This is the load-carrying floor of a 54 kg four-wheeled robot's base. Datum: middle of the floor's upper face; x across, y to the rear, z up, in mm.

- Two cross-beams, 272 × 42, lie on it at y ±165, each held by M5 screws at x ±22.
- Axle stubs of 16 mm leave sideways at y ±165, z 11.5. Their M6 clamp screws rise through the floor at x ±108 and ±128, y ±151 and ±179. Each axle brings up to 20 N m.
- The body stands on six M6 screws at x ±122, y 0 and ±165. The deck between has its underside at z 98.
- Two motor drivers need cooling: M3 screws at x ±85 and ±123, y ±59, driven from above.
- A plastic tub hangs from M4 screws at x ±120, y ±105.
- A lead needs a 12 mm hole in the side at +x, at y 185, z 61.
- Room: 290 wide, 430 long.
- Ten a year.

The floor carries the axles and the body stands 98 mm higher, so one folded channel joins the two. I laser-cut it from 3 mm 5052 aluminium, which bends well and takes the drivers' heat. Four bends make a floor 280 mm wide inside, two walls, and two flanges that turn inward to x ±110 under the deck.

The body's six M6 nuts are pressed into these flanges. The flanges also cover the outer driver screws, so 11 mm holes above those let a screwdriver through.

Each axle passes the wall through a window 20 mm wide with 3 mm corner radii. It runs 7 mm into the floor and ends between the clamp screws, which carry the torque into the metal on both sides of it. The outer clamp holes end 4.7 mm from where the bend starts and could be pulled out of shape, so all sixteen are drilled in a jig after bending. Large windows in floor and walls take out weight.

The part in CadQuery (millimetres):

```python
"""Tray."""

import cadquery as cq

CLEAR = {3: 3.4, 4: 4.5, 5: 5.5, 6: 6.6}  # ISO 273 medium
CLINCH_HOLE = {3: 4.2, 4: 5.4, 5: 6.4, 6: 8.7}  # self-clinching nuts
STANDOFF_HOLE = {3: 4.2, 4: 7.1}  # self-clinching standoffs
BEND_RADIUS = {1.5: 1.5, 2: 2, 3: 4}  # inside, by thickness
WHEELBASE = 330
CLEARANCE = 118
TUB_W = 314
TUB_H = 111
RIM_GAP = 2
CREASE_Z = CLEARANCE + TUB_H + RIM_GAP
TRAY_T, TRAY_HALF, TRAY_L, TRAY_Z, TRAY_RETURN = 3, 140, 400, 131, 110  # inside faces
AXLE_WINDOW, AXLE_WINDOW_CORNER = (7, 20, 34), 3  # into the floor, wide, high; it ends between the clamp screws, which carry the wall
DRIVER_WAY, FLOOR_WINDOW, SIDE_WINDOW = 11, (150, 254), (240, 52)
DECK_T = 2
TUB_SCREW = (120, 105)
BUS_LEAD = (173, 185, 192)
BUS_HOLE = 12
BEAM_SCREW_X = 22
CAP_X = 118
CAP_SCREW = (10, 14)
DRIVER_X = 104
DRIVER_SCREW = (19, 59)
PILLAR_YS = (-WHEELBASE / 2, 0, WHEELBASE / 2)
FRAME_X = 122


def four(x, y):
    return [(a * x, b * y) for a in (1, -1) for b in (-1, 1)]


def holes(d, places, plane="XY", origin=(0, 0, 0), length=16):
    """Cutters for through holes, centred on the plane."""
    return cq.Workplane(plane, origin=origin).pushPoints(places).circle(d / 2).extrude(length / 2, both=True)


CAP_HOLES = [(side * CAP_X + x, y) for side in (1, -1) for x, y in four(*CAP_SCREW)]
BEAM_YS = (-WHEELBASE / 2, WHEELBASE / 2)
CAP_BOLTS = [(x, beam + y) for beam in BEAM_YS for x, y in CAP_HOLES]
PILLARS = [(side * FRAME_X, y) for side in (1, -1) for y in PILLAR_YS]
BEAM_BOLTS = four(BEAM_SCREW_X, WHEELBASE / 2)
DRIVER_BOLTS = [(side * DRIVER_X + x, y) for side in (1, -1) for x, y in four(*DRIVER_SCREW)]
TRAY_H = CREASE_Z - DECK_T - TRAY_T - TRAY_Z
TRAY_LEAD = (BUS_LEAD[1], BUS_LEAD[2] - TRAY_Z)
TOP = (0, 0, TRAY_H)

# Folded sheet: floor, two walls and their returns
inside = (
    cq.Workplane("XY")
    .box(2 * TRAY_HALF, TRAY_L, TRAY_H)
    .edges("|Y")
    .fillet(BEND_RADIUS[TRAY_T])
    .translate((0, 0, TRAY_H / 2))
)
opening = cq.Workplane("XY", origin=(0, 0, TRAY_H / 2)).rect(2 * TRAY_RETURN, TRAY_L).extrude(TRAY_H)
tray = (
    cq.Workplane("XY")
    .box(2 * (TRAY_HALF + TRAY_T), TRAY_L, TRAY_H + 2 * TRAY_T)
    .edges("|Y")
    .fillet(BEND_RADIUS[TRAY_T] + TRAY_T)
    .translate((0, 0, TRAY_H / 2))
    .cut(inside)
    .cut(opening)
)

# Windows
window = (
    cq.Workplane("XY")
    .box(2 * AXLE_WINDOW[0], AXLE_WINDOW[1], 2 * AXLE_WINDOW[2])
    .edges()
    .fillet(AXLE_WINDOW_CORNER)
)
for x, y in four(TRAY_HALF, WHEELBASE / 2):
    tray = tray.cut(window.translate((x, y, 0)))
side_window = (
    cq.Workplane("XY")
    .box(2 * TUB_W, *SIDE_WINDOW)
    .edges("|X")
    .fillet(12)
    .translate((0, 0, TRAY_H / 2))
)
floor_window = cq.Workplane("XY").box(*FLOOR_WINDOW, 4 * TRAY_T).edges("|Z").fillet(12)
tray = tray.cut(side_window).cut(floor_window)

# Holes
tray = (
    tray.cut(holes(CLINCH_HOLE[6], PILLARS, origin=TOP))
    .cut(holes(DRIVER_WAY, [(x, y) for x, y in DRIVER_BOLTS if abs(x) > TRAY_RETURN], origin=TOP))
    .cut(holes(CLINCH_HOLE[5], BEAM_BOLTS))
    .cut(holes(STANDOFF_HOLE[4], four(*TUB_SCREW)))
    .cut(holes(CLINCH_HOLE[3], DRIVER_BOLTS))
    .cut(holes(BUS_HOLE, [TRAY_LEAD], "YZ", (TRAY_HALF, 0, 0)))
    .cut(holes(CLEAR[6], CAP_BOLTS))
)

result = tray
```
